This is the fixed half of a drone's folding arm. It joins the frame's root block to the fold's knuckle.

From the tube's inboard end:
- The root block's 30.2 mm socket covers the first 52 mm.
- The knuckle's 30.2 mm socket covers the last 40 mm and bottoms at 215 mm.
- Level 3 mm pins cross the arm at 20 mm, on the axis, and at 195 mm, 2 mm above it.

The rotor pulls up with 61 N at 510 mm. A coiled cable inside reaches 12 mm from the axis. A guide in the outboard end will be made to suit your bore, and needs at least 26 mm.

It flies in light rain. We need 900 a year, and price matters more than the last gram.

The worst bending is at the root socket's mouth: 61 N × (510 − 52) mm = 27.9 N m. A stock phenolic laminate tube of 30 × 27 mm has a section modulus of 912 mm³, so it sees 31 MPa against roughly 100. Carbon would be much stiffer, but the price decides.

The 30 mm outside leaves 0.1 mm all round for glue. The 27 mm bore clears the cable's coil by 1.5 mm and gives the guide its room.

The tube is sawn to 215 mm, and a jig places the two 3 mm cross holes. They run level, so they lie on or near the neutral axis, where an upward load stresses the wall least. Nothing else is cut into it.

CAD program (CadQuery, mm):

```python
"""Inner tube. It stands along z with its inboard end at z = 0; -x is up on the drone."""

import cadquery as cq

FOLD_R = 360
DOWEL_D = 3
TUBE_D = 30
TUBE_BORE = 27
TUBE_PIN = 20  # cross pin from each tube end
ROOT_R = 140
KNUCKLE_FLOOR = 5
KNUCKLE_PIN_Z = 2
INNER_TUBE_L = FOLD_R - KNUCKLE_FLOOR - ROOT_R
INNER_TUBE_PINS = [(0, TUBE_PIN), (-KNUCKLE_PIN_Z, INNER_TUBE_L - TUBE_PIN)]

tube = cq.Workplane("XY").circle(TUBE_D / 2).circle(TUBE_BORE / 2).extrude(INNER_TUBE_L)
pins = (
    cq.Workplane("XZ")
    .pushPoints(INNER_TUBE_PINS)
    .circle(DOWEL_D / 2)
    .extrude(TUBE_D / 2, both=True)
)

result = tube.cut(pins)
```
